Design the piece that holds a belt-drive motor in the arm of a painting robot and lets the belt be tensioned. Positions are from the motor's axis on the arm's flat face; x points along the belt.

- The motor hangs through a window, 108 mm along x by 104 mm. Its flange is 100 mm square, with a 95 mm spigot, 3 mm high, and four 9 mm holes on a 115 mm circle at 45°.
- The arm has M6 threads at x ±12, y ±60.
- The motor must shift at least 1.2 mm each way along x.
- The pulley starts 13 mm out from the arm's face.
- Two 14 mm air holes in the arm, at x 31, y ±69, must stay open.
- Peak motor torque is 19 N m on a pulley of 25.5 mm pitch radius.
- The space is clean, dry and covered. 200 are needed a year.

The motor must stay square to the belt while it slides, so I use a flat ring that bridges the window and bears on the arm outside it. It is milled from 6061-T6 plate, 10 mm thick, which leaves 3 mm to the pulley.

The 95 mm bore is cut to a close fit and centres the motor. Four M8 threads through the full 10 mm take its screws from behind, without nuts.

Four slots for M6 screws run along x. Each is 3 mm longer than its width, so the motor moves 1.5 mm each way. The peak belt force is 19/0.0255 = 745 N, shared by four clamped screws.

The outside radius is 68 mm. That leaves about 3 mm of metal beyond the slots and stops just short of the air holes, whose edges lie 69 mm from the motor's axis.

CAD program (build123d, mm):

```python
"""Motor plate."""

import math
from typing import NamedTuple
from build123d import *

FLIP = Rot(180, 0, 0)
ALONG_X = Rot(0, 90, 0)
LEAD_IN = 0.5
PITCH = {3: 0.5, 4: 0.7, 5: 0.8, 6: 1, 8: 1.25, 10: 1.5, 12: 1.75, 16: 2, 20: 2.5}
CLEAR = {3: 3.4, 4: 4.5, 5: 5.5, 6: 6.6, 8: 9, 10: 11, 12: 13.5, 16: 17.5}


class Holes(NamedTuple):
    """Like holes in one face. The frame's z points out of the metal."""

    on: Location
    spots: list
    d: float
    depth: float
    kind: str = "drill"  # drill, ream and thread go through; tap and dowel are blind; way is drilled and ends in the metal; seat is bored H7 with a lead-in; pocket is milled
    sink: tuple = (0, 0)  # counterbore: diameter, depth


def up(z, turn=0):
    return Pos(0, 0, z) * Rot(0, 0, turn)


def polar(r, angle, x=0, y=0):
    return x + r * math.cos(math.radians(angle)), y + r * math.sin(math.radians(angle))


def ring(r, count, first=0, x=0, y=0):
    return [polar(r, first + 360 * k / count, x, y) for k in range(count)]


def grid(a, b, x=0, y=0):
    return [(x - a, y - b), (x + a, y - b), (x + a, y + b), (x - a, y + b)]


def radial(r, angle, z):
    return Rot(0, 0, angle) * Pos(r, 0, z) * ALONG_X


class Servo(NamedTuple):
    side: float
    flange: float
    stator: float
    brake: float
    cap_r: float
    cap: float
    spigot: float
    bolt_r: float
    screw: int
    shaft: float
    shaft_length: float
    key: tuple  # DIN 6885: width, height, length, depth in the shaft
    end_sockets: tuple = ()  # x, y and height on the encoder's end

    @property
    def bolts(self):
        return ring(self.bolt_r, 4, 45)

    @property
    def key_z(self):
        return self.shaft_length - 2 - self.key[2] / 2

    @property
    def sockets(self):
        """Mouths of the power and the encoder socket: on the motor's end, or else on its side."""
        back = -self.stator - self.brake
        if self.end_sockets:
            return [Pos(x, y, back - self.cap - height) * FLIP for x, y, height in self.end_sockets]
        return [radial(self.cap_r + 16, 0, back - z) for z in (17, 44)]


ELBOW_MOTOR = Servo(100, 10, 115, 35, 42, 55, 95, 57.5, 8, 20, 50, (6, 6, 32, 3.5), ((-10, 21, 20), (-10, -29, 20)))
MOTOR_PLATE_R = 68
MOTOR_PLATE = 10
MOTOR_PLATE_BOLTS = grid(12, 60)
MOTOR_PLATE_HOLES = [Holes(up(MOTOR_PLATE), [(0, 0)], ELBOW_MOTOR.spigot, MOTOR_PLATE + 0.5, "seat"), Holes(up(MOTOR_PLATE), ELBOW_MOTOR.bolts, 8, MOTOR_PLATE, "thread")]
BELT_TAKE_UP = 3


def cut(*bodies):
    add(list(bodies), mode=Mode.SUBTRACT)


def drill(tables):
    bores = []
    for holes in tables:
        r, (sink_d, sink) = holes.d / 2, holes.sink
        mouth = [(r + LEAD_IN, 0), (r, -LEAD_IN)] if holes.kind == "seat" else [(sink_d / 2, 0), (sink_d / 2, -sink), (r, -sink)] if sink else [(r, 0)]
        floor = [(r, -holes.depth)]
        if holes.kind == "tap":
            pitch = PITCH[holes.d]
            floor += [(r - pitch / 2, -holes.depth), (r - pitch / 2, -holes.depth - 2 * pitch)]
        if holes.kind == "dowel":
            floor += [(r - 0.15, -holes.depth), (r - 0.15, -holes.depth - 1)]
        half = Face(Wire.make_polygon([(x, 0, z) for x, z in [(0, 0), *mouth, *floor, (0, floor[-1][1])]]))
        tool = Solid.revolve(half, 360, Axis.Z)
        bores += [holes.on * Pos(*spot) * tool for spot in holes.spots]
    if bores:
        cut(*bores)


with BuildPart() as plate:
    with BuildSketch():
        Circle(MOTOR_PLATE_R)
        with Locations(*MOTOR_PLATE_BOLTS):  # slots to tension the belt
            SlotCenterToCenter(BELT_TAKE_UP, CLEAR[6], mode=Mode.SUBTRACT)
    extrude(amount=MOTOR_PLATE)
    drill(MOTOR_PLATE_HOLES)

result = plate.part
```
